Design the hand knob that tightens the height latch of an outboard bracket; there are two per bracket, 4,000 a year.
- It turns on an M8 stud by way of a bronze threaded bush: knurled, 13 mm across, 19 mm long, with a 12 mm waist over its middle 4 mm. The bush starts flush with the knob's inner end and must neither turn nor pull out.
- It presses on a steel washer 24 mm across, with a moving rail behind.
- A lock nut, 15 mm over its corners, sits on the stud 1.5 mm beyond the bush and keeps the knob from being lost.
- Wet, cold fingers should manage 2.5 Nm.
- Sun and salt water.

Wet fingers need edges to push on, so the knob is 42 mm across with six lobes, cut by scallops 3 mm deep. At 2.5 Nm the force at the rim is about 2.5 / 0.021 = 120 N, shared between the fingers and thumb.

It is PA6, injection moulded round the bush. The grade must be black and UV-stabilised, since plain PA6 goes brittle in the sun. Salt water doesn't attack it, though it takes up water and, once soaked, loses over half its stiffness. The hub can spare that: at its slimmest, 17.3 mm across round the 13 mm bush, 2.5 Nm shears it at under 4 MPa, and wet PA6 bears some 20 MPa. The plastic grips the bush's knurl, so it can't turn, and fills its waist, so it can't pull out.

The gripping rim is only the outer 8 mm of the 22 mm height. A slimmer hub, 18 mm across, carries it 14 mm clear of the washer and the moving rail. The rim is hollow from behind, which keeps its walls near 2.6 mm so that they cool evenly and don't sink.

In the outer face a dish 3 mm deep widens from 18 to 29 mm. It ends level with the bush and gives the lock nut room. Draft of 1° lets the knob leave a plain two-part mould.

The part in OpenSCAD (millimetres):

```openscad
// Knob.

$fn = 96;

DRAFT = 1;
KNOB_D = 42;
KNOB_HEIGHT = 22;
KNOB_RIM = 8;
KNOB_EDGE = 1.5;
LOBES = 6;
SCALLOP_R = 7;
SCALLOP_DEPTH = 3;
HUB_D = 18;
DISH_D = 29;
DISH_DEPTH = 3;
KNOB_BACK = KNOB_HEIGHT - KNOB_RIM;
KNOB_WALL = 2.6;
INSERT_D = 13;
INSERT_LENGTH = KNOB_HEIGHT - DISH_DEPTH;
INSERT_GROOVE_D = 12;
INSERT_GROOVE = 4;

EDGE_STEPS = 8;
eps = 0.01;

// How far a drafted wall leans over that depth.
function drawn_in(depth, angle = DRAFT) = depth * tan(angle);

// Knurled against turning in the knob and grooved against pulling out
module knob_insert() {
    end = (INSERT_LENGTH - INSERT_GROOVE) / 2;

    translate([0, 0, -eps])
        cylinder(d = INSERT_GROOVE_D, h = INSERT_LENGTH + 2 * eps);
    translate([0, 0, -eps])
        cylinder(d = INSERT_D, h = end + eps);
    translate([0, 0, INSERT_LENGTH - end])
        cylinder(d = INSERT_D, h = end + eps);
}

// Lobed body whose wall follows a list of [inset, z], from the bottom up
module knob_outline(wall) {
    bottom = wall[0];
    top = wall[len(wall) - 1];

    difference() {
        rotate_extrude()
            polygon(concat(
                [[0, bottom[1]]],
                [for (p = wall) [KNOB_D / 2 - p[0], p[1]]],
                [[0, top[1]]]
            ));
        for (i = [0 : LOBES - 1])
            rotate([0, 0, i * 360 / LOBES])
                translate([KNOB_D / 2 - SCALLOP_DEPTH + SCALLOP_R, 0, 0])
                    rotate_extrude()
                        polygon(concat(
                            [[0, bottom[1] - eps],
                             [SCALLOP_R + bottom[0], bottom[1] - eps]],
                            [for (p = wall) [SCALLOP_R + p[0], p[1]]],
                            [[SCALLOP_R + top[0], top[1] + eps],
                             [0, top[1] + eps]]
                        ));
    }
}

hub = HUB_D / 2;
dish = DISH_D / 2;
floor_z = KNOB_HEIGHT - DISH_DEPTH;

module rim() {
    // centre of the rounded edge
    z = KNOB_RIM - KNOB_EDGE;
    inset = drawn_in(z) + KNOB_EDGE / cos(DRAFT);

    translate([0, 0, KNOB_BACK])
        knob_outline(concat(
            [[0, 0]],
            [for (i = [0 : EDGE_STEPS])
                let (a = DRAFT + (90 - DRAFT) * i / EDGE_STEPS)
                [inset - KNOB_EDGE * cos(a), z + KNOB_EDGE * sin(a)]]
        ));
}

// cored out behind
module core() {
    depth = KNOB_RIM - KNOB_WALL;

    translate([0, 0, KNOB_BACK])
        knob_outline([
            [KNOB_WALL, -eps],
            [KNOB_WALL, 0],
            [KNOB_WALL + drawn_in(depth), depth]
        ]);
}

module hub_body() {
    rotate_extrude()
        polygon([
            [0, 0],
            [hub - drawn_in(floor_z), 0],
            [hub, floor_z - KNOB_WALL],
            [dish, KNOB_HEIGHT - KNOB_WALL],
            [dish, KNOB_HEIGHT - KNOB_WALL + eps],
            [0, KNOB_HEIGHT - KNOB_WALL + eps]
        ]);
}

module dish_cut() {
    rotate_extrude()
        polygon([
            [0, floor_z],
            [hub, floor_z],
            [dish, KNOB_HEIGHT],
            [dish, KNOB_HEIGHT + eps],
            [0, KNOB_HEIGHT + eps]
        ]);
}

difference() {
    union() {
        difference() {
            rim();
            core();
        }
        hub_body();
    }
    dish_cut();
    knob_insert();
}
```
